The tilt of a machine table is locked by a screw that pushes a steel cone home. Taking the outer face of the fixed cap as zero, the cap is 14 mm thick with an M10 x 1 thread right through, and the released cone's flat back lies 15.2 mm in. The cone grips after 0.2 mm and takes about 0.2 mm more as the lever is pulled tight.

The lever is a 10 mm rod with a knurled pin, 9.02 mm across and 12 mm long, pressed in square to the screw. It must swing clear of the cap. The hand gives 100 N at 122 mm, which comes to about 9 kN on the cone. Coolant splashes the outside. Make 30 a year.

9 kN on a fine thread that is worked daily calls for 42CrMo4, turned and threaded from bar, then blackened.

The shank is 19 mm long. It reaches the released cone with the head still 3.8 mm off the cap, so the 0.4 mm of travel never closes that gap. The end tapers to a 7 mm flat: that small contact keeps friction low, at 9,000 / 38.5 = 234 MPa. The relief groove under the head is 8.5 mm across and carries the lever's 12.2 N m but none of the push, about 101 MPa in shear.

The head is 40 mm across and 16 mm high. The lever's seat is reamed 13 mm deep from its side and ends short of the centre. The seat's axis is 8 mm above the head's underside, which keeps the 10 mm rod at least 6.4 mm clear of the cap. A spot face stops the lever's shoulder.

CAD program (FreeCAD, mm):

```python
"""Push screw. z = 0 is the head's underside, 3.8 mm outside the cap's outer face while the cone is released; the shank points along -z, toward the cone."""

import math
import FreeCAD as App
import Part
from FreeCAD import Vector

EDGE = 0.5  # broken edges
LEVER_D = 10
LEVER_PIN_D = 9
LEVER_PIN_L = 12
PUSH_M = 10
PUSH_PITCH = 1
PUSH_TIP_D = 7
PUSH_TIP_L = 1.5
PUSH_L = 19
PUSH_HEAD_D = 40
PUSH_HEAD_L = 16
PUSH_HEAD_R = 3  # rounding of the head's outer end
POINT = 0.3  # a drill's point, in diameters


def relief(d, pitch, z, way):
    """Corners of a thread's relief groove, from its shoulder at z; way is the direction of the thread."""
    root, width = round(d - 1.5 * pitch, 1), max(2 * pitch, 2)
    return [(root, z), (root, z + way * width), (d, z + way * (width + (d - root) / 2))]


# lever seat: a drilled and reamed hole with a spot face, along -x from the head's side
seat_x = PUSH_HEAD_D / 2 - 1
seat_z = PUSH_HEAD_L / 2
seat_r = (LEVER_D + 0.5) / 2
pin_r = LEVER_PIN_D / 2
depth = LEVER_PIN_L + 2  # 1 mm deeper than reamed
lever_seat = Part.Face(Part.makePolygon([
    Vector(seat_x + 3, 0, seat_z),
    Vector(seat_x + 3, 0, seat_z + seat_r),
    Vector(seat_x, 0, seat_z + seat_r),
    Vector(seat_x, 0, seat_z + pin_r),
    Vector(seat_x - depth, 0, seat_z + pin_r),
    Vector(seat_x - depth - POINT * LEVER_PIN_D, 0, seat_z),
    Vector(seat_x + 3, 0, seat_z),
])).revolve(Vector(0, 0, seat_z), Vector(1, 0, 0), 360)

# half of the turned piece, from corners (diameter, z)
tip = PUSH_TIP_L - PUSH_L
corners = [
    (PUSH_HEAD_D - 2 * PUSH_HEAD_R, PUSH_HEAD_L),
    (0, PUSH_HEAD_L),
    (0, -PUSH_L),
    (PUSH_TIP_D, -PUSH_L),
    (PUSH_M, tip),
    *relief(PUSH_M, PUSH_PITCH, 0, -1)[::-1],
    (PUSH_HEAD_D - 2 * EDGE, 0),
    (PUSH_HEAD_D, EDGE),
    (PUSH_HEAD_D, PUSH_HEAD_L - PUSH_HEAD_R),
]
points = [Vector(d / 2, 0, z) for d, z in corners]
inset = PUSH_HEAD_R * (1 - math.sqrt(0.5))
rounding = Part.Arc(points[-1], Vector(PUSH_HEAD_D / 2 - inset, 0, PUSH_HEAD_L - inset), points[0])
half = Part.Face(Part.Wire(Part.makePolygon(points).Edges + [rounding.toShape()]))
screw = half.revolve(Vector(0, 0, 0), Vector(0, 0, 1), 360)

result = screw.cut(lever_seat)
Part.show(result)
```
